Housing and cylinder of a small air gripper; 3,000 a year. Datum: base centre, Z up, room 28x18 mm.
- Piston seal for 10 mm bore, sliding z=13–18; 8 bar above it.
- Rod bush, 7 mm, 8.5 flange, seated at z=24.5; rod seal 4x7x2.1 above, heel at z=35. The 8 mm rod head's buffer stops at z=36.6.
- End cover, 12 and 11 mm steps, on a 12x1 internal ring at z=1.
- Cap on top at z=38.2: 10.5 pocket, 11.92 channel down to z=32.3, 2x5 pins at x=±9, z=35.2, each pulling 32 N. Jaws, 3 thick, sweep down to z=38.6.
- Left side, M3 ports: supply y=5.5, z=21.5; vent y=-5.5, z=7.
- Broad faces: M3 x=±9.3, z=27.5; front dowels x=±9, z=17.5.
- Right side, y=±5.5: M3 z=22, dowels z=14.5.
- Base, x=±9, y=±5.6: M3 and dowels on opposite diagonals. Dowels 2 mm.
- Both sides: switch slots, mouth 5.3, inside 6.6, depth 5.

The two undercut switch slots run the full length, so the section is extruded in 6063, 25 x 16 mm, then sawn, machined and anodised.

The bore is cut directly in it. Both ports lead through 1.6 mm passages into galleries of 11.4 and 11 mm, wider than the bore, so the piston seal never rubs on a drilled edge. The upper gallery leaves 1.8 mm to the slot floor: 0.8 x 5.7 / 1.8 = 2.5 MPa at 8 bar.

Bush and rod seal share one 7 mm bore with a 30° lead-in, entered from below. Above it, a web about 1.6 mm thick takes the buffer.

The top is milled to an 11.8 mm tongue for the cap's channel, with a 10.45 x 1.5 mm pilot for its pocket. A 6 mm gap through the pilot lets the jaws sweep past. The cap pins press into 1.98 mm holes.

On the base, the corner under the vent port gets the shallow dowel hole and not the deeper thread, which would run into the port.

CAD program (build123d, mm):

```python
"""Body."""

from math import radians, tan
from build123d import *

M3 = 3
M3_CORE = 2.5
TAP_RUN = 1.5  # core hole below a blind thread
REAM_RUN = 0.5  # drilled hole beyond a reamed one
DRILL_POINT = 140
PIN_D = 2
PIN_SEAT = 1.98
EDGE = 0.2  # broken edges
LEAD_IN = 0.3  # where pieces enter one another
RAMP = 30  # degrees, of the lead-ins for seals and bush
WIDTH, THICK, CORNER_R = 25, 16, 0.6
SEAM_Z, TONGUE_H, TONGUE_W, TONGUE_EDGE = 32.2, 6, 11.8, 0.3
BODY_H = SEAM_Z + TONGUE_H
PILOT_H, PILOT_PLAY, PILOT_GAP = 1.5, 0.05, 6  # spigot that centres the cap by its pocket, cut through for the jaws' heels
SLOT_MOUTH, SLOT_W, SLOT_DEPTH, SLOT_LIP = 5.3, 6.6, 5, 1.6
SLOT_R, SLOT_MOUTH_R, SLOT_LIP_R = 0.4, 0.3, 0.15
LAND_Y = 5.5
MOUNT_X, MOUNT_Z = 9.3, 27.5
DOWEL_X, DOWEL_Z = 9, 17.5
SIDE_THREAD_Z, SIDE_DOWEL_Z = 22, 14.5
THREAD_MOUTH = 3.3
THREAD_DEPTH, DOWEL_DEPTH, DOWEL_PILOT = 4.5, 3, 1.9
BASE_Y = 5.6  # in the middle of the lands
BASE_THREADS = [(-DOWEL_X, BASE_Y), (DOWEL_X, -BASE_Y)]
BASE_DOWELS = [(-DOWEL_X, -BASE_Y), (DOWEL_X, BASE_Y)]
SUPPLY_PORT, VENT_PORT = (LAND_Y, 21.5), (-LAND_Y, 7)
PASSAGE_D, PASSAGE_DEPTH = 1.6, 11.5  # wide and short, so that a deburring brush reaches the crossing from the port
BORE_D, ROOF_Z = 10, 24.5
RING_SEAT_D, RING_SEAT_Z = 12, 3.3
RING_GROOVE_D, RING_GROOVE_Z, RING_GROOVE_W = 12.5, 1, 1.1  # DIN 472 for a 12 bore
COVER_SEAT_D, COVER_SEAT_Z = 11, 8.5  # its upper end is the vent gallery
GALLERY_D, GALLERY_Z = 11.4, 20.5  # supply gallery under the roof
GLAND_D, GLAND_Z = 7, 35  # one smooth H7 bore for rod seal and rod bush
GLAND_PILOT = 6.85  # its unreamed end, round the seal's narrow heel and clear of the lip
ROD_HOLE_D = 4.3
RECESS_D = 8.6  # room for the rod's head; its floor is the closing stop
POCKET_D = 10.5
PIVOT_X, PIVOT_Z = 7, 44
CAP_PIN_X = 9
CAP_PIN_Z = 35.2
PIN_MOUTH = 2.5
CAP_PINS = [(-CAP_PIN_X, CAP_PIN_Z), (CAP_PIN_X, CAP_PIN_Z)]
OPEN_ANGLE = 15
STROKE = 2.1  # of the rod, from jaws open to about two degrees past parallel; the buffer can give 0.25 more before a jaw meets the cap
HEAD_BELOW = 6.2
BUMPER_T = 1
DRIVE_PIN_Z = PIVOT_Z + PIVOT_X * tan(radians(OPEN_ANGLE))
NECK_Z = DRIVE_PIN_Z - HEAD_BELOW
RECESS_Z = NECK_Z - BUMPER_T - STROKE
RAMP_SLOPE = tan(radians(RAMP))
RAMP_H = (COVER_SEAT_D - BORE_D) / 2 / RAMP_SLOPE
FROM_BELOW = (Align.CENTER, Align.CENTER, Align.MIN)
FROM_ABOVE = (Align.CENTER, Align.CENTER, Align.MAX)


def point_length(d):
    return d / 2 / tan(radians(DRILL_POINT / 2))


def front(x, z):
    return Plane((x, -THICK / 2, z), z_dir=(0, -1, 0))


def flank(side, y, z):
    return Plane((side * WIDTH / 2, y, z), z_dir=(side, 0, 0))


def base(x, y):
    return Plane((x, y, 0), z_dir=(0, 0, -1))


def drilled(d, depth):
    """A blind hole with the drill's point, at the current locations."""
    Cylinder(d / 2, depth, align=FROM_ABOVE, mode=Mode.SUBTRACT)
    with Locations((0, 0, -depth)):
        Cone(0, d / 2, point_length(d), align=FROM_ABOVE, mode=Mode.SUBTRACT)


def countersunk(d):
    """A 90 degree mouth, at the current locations."""
    Cone(0, d / 2, d / 2, align=FROM_ABOVE, mode=Mode.SUBTRACT)


def tapped(depth, drill_depth, d=M3, core=M3_CORE, mouth=THREAD_MOUTH):
    """A blind thread, at the current locations."""
    drilled(core, drill_depth)
    Cylinder(d / 2, depth, align=FROM_ABOVE, mode=Mode.SUBTRACT)
    countersunk(mouth)


def half_section(*corners):
    """The half section of a round piece, from (diameter, z) corners."""
    with BuildSketch(Plane.XZ, mode=Mode.PRIVATE) as section:
        Polygon(*[(d / 2, z) for d, z in corners], align=None)
    return section.sketch


def body_profile():
    with BuildSketch(mode=Mode.PRIVATE) as profile:
        RectangleRounded(WIDTH, THICK, CORNER_R)
        with GridLocations(WIDTH - SLOT_DEPTH - SLOT_LIP, 0, 2, 1):
            Rectangle(SLOT_DEPTH - SLOT_LIP, SLOT_W, mode=Mode.SUBTRACT)
        with GridLocations(WIDTH, 0, 2, 1):
            Rectangle(2 * SLOT_DEPTH, SLOT_MOUTH, mode=Mode.SUBTRACT)
        for depth, radius in ((0, SLOT_MOUTH_R), (SLOT_LIP, SLOT_LIP_R), (SLOT_DEPTH, SLOT_R)):
            fillet([v for v in profile.vertices() if abs(abs(v.X) + depth - WIDTH / 2) < 0.01 and abs(v.Y) < LAND_Y], radius)
    return profile.sketch


top = BODY_H + PILOT_H
with BuildPart() as body:
    extrude(body_profile(), BODY_H)
    # Tongue
    with BuildSketch(Plane.YZ):
        Polygon((TONGUE_W / 2, SEAM_Z), (THICK, SEAM_Z), (THICK, BODY_H), (TONGUE_W / 2 - TONGUE_EDGE, BODY_H),
                (TONGUE_W / 2, BODY_H - TONGUE_EDGE), align=None)
        mirror(about=Plane.YZ)
    extrude(amount=WIDTH, both=True, mode=Mode.SUBTRACT)
    # Pilot for the cap
    with Locations((0, 0, BODY_H)):
        Cylinder((POCKET_D - PILOT_PLAY) / 2, PILOT_H, align=FROM_BELOW)
    chamfer(body.edges().sort_by(Axis.Z)[-1], LEAD_IN)
    with Locations((0, 0, BODY_H)):
        Box(WIDTH, PILOT_GAP, PILOT_H, align=FROM_BELOW, mode=Mode.SUBTRACT)
    # Cylinder: ring groove, cover seat, bore, supply gallery, gland, rod hole and head recess
    revolve(half_section(
        (0, 0), (RING_SEAT_D + 2 * EDGE, 0), (RING_SEAT_D, EDGE),
        (RING_SEAT_D, RING_GROOVE_Z), (RING_GROOVE_D, RING_GROOVE_Z),
        (RING_GROOVE_D, RING_GROOVE_Z + RING_GROOVE_W), (RING_SEAT_D, RING_GROOVE_Z + RING_GROOVE_W),
        (RING_SEAT_D, RING_SEAT_Z), (COVER_SEAT_D + 2 * EDGE, RING_SEAT_Z),
        (COVER_SEAT_D, RING_SEAT_Z + EDGE / RAMP_SLOPE),
        (COVER_SEAT_D, COVER_SEAT_Z), (BORE_D, COVER_SEAT_Z + RAMP_H),
        (BORE_D, GALLERY_Z), (GALLERY_D, GALLERY_Z), (GALLERY_D, ROOF_Z),
        (GLAND_D + 2 * LEAD_IN, ROOF_Z), (GLAND_D, ROOF_Z + LEAD_IN / RAMP_SLOPE),
        (GLAND_D, GLAND_Z - REAM_RUN), (GLAND_PILOT, GLAND_Z - REAM_RUN), (GLAND_PILOT, GLAND_Z), (ROD_HOLE_D, GLAND_Z),
        (ROD_HOLE_D, RECESS_Z - LEAD_IN), (ROD_HOLE_D + 2 * LEAD_IN, RECESS_Z), (RECESS_D, RECESS_Z),
        (RECESS_D, top - LEAD_IN), (RECESS_D + 2 * LEAD_IN, top), (0, top)), Axis.Z, mode=Mode.SUBTRACT)
    # Cap pin holes and mounting threads, through the lands into the T-slots
    with Locations(*[front(x, z) for x, z in CAP_PINS]):
        Hole(PIN_SEAT / 2, THICK)
    with Locations(*[Plane((x, side * TONGUE_W / 2, z), z_dir=(0, side, 0)) for side in (-1, 1) for x, z in CAP_PINS]):
        countersunk(PIN_MOUTH)
    with Locations(front(-MOUNT_X, MOUNT_Z), front(MOUNT_X, MOUNT_Z)):
        Hole(M3 / 2, THICK)
    # Ports
    ports = [flank(-1, *SUPPLY_PORT), flank(-1, *VENT_PORT)]
    with Locations(*ports):
        drilled(PASSAGE_D, PASSAGE_DEPTH)
    # Blind threads and dowel holes
    with Locations(*ports, *[flank(1, y, SIDE_THREAD_Z) for y in (-LAND_Y, LAND_Y)], *[base(*at) for at in BASE_THREADS]):
        tapped(THREAD_DEPTH, THREAD_DEPTH + TAP_RUN)
    with Locations(front(-DOWEL_X, DOWEL_Z), front(DOWEL_X, DOWEL_Z),
                   *[flank(1, y, SIDE_DOWEL_Z) for y in (-LAND_Y, LAND_Y)], *[base(*at) for at in BASE_DOWELS]):
        drilled(DOWEL_PILOT, DOWEL_DEPTH + REAM_RUN)
        Cylinder(PIN_D / 2, DOWEL_DEPTH, align=FROM_ABOVE, mode=Mode.SUBTRACT)

result = body.part
```
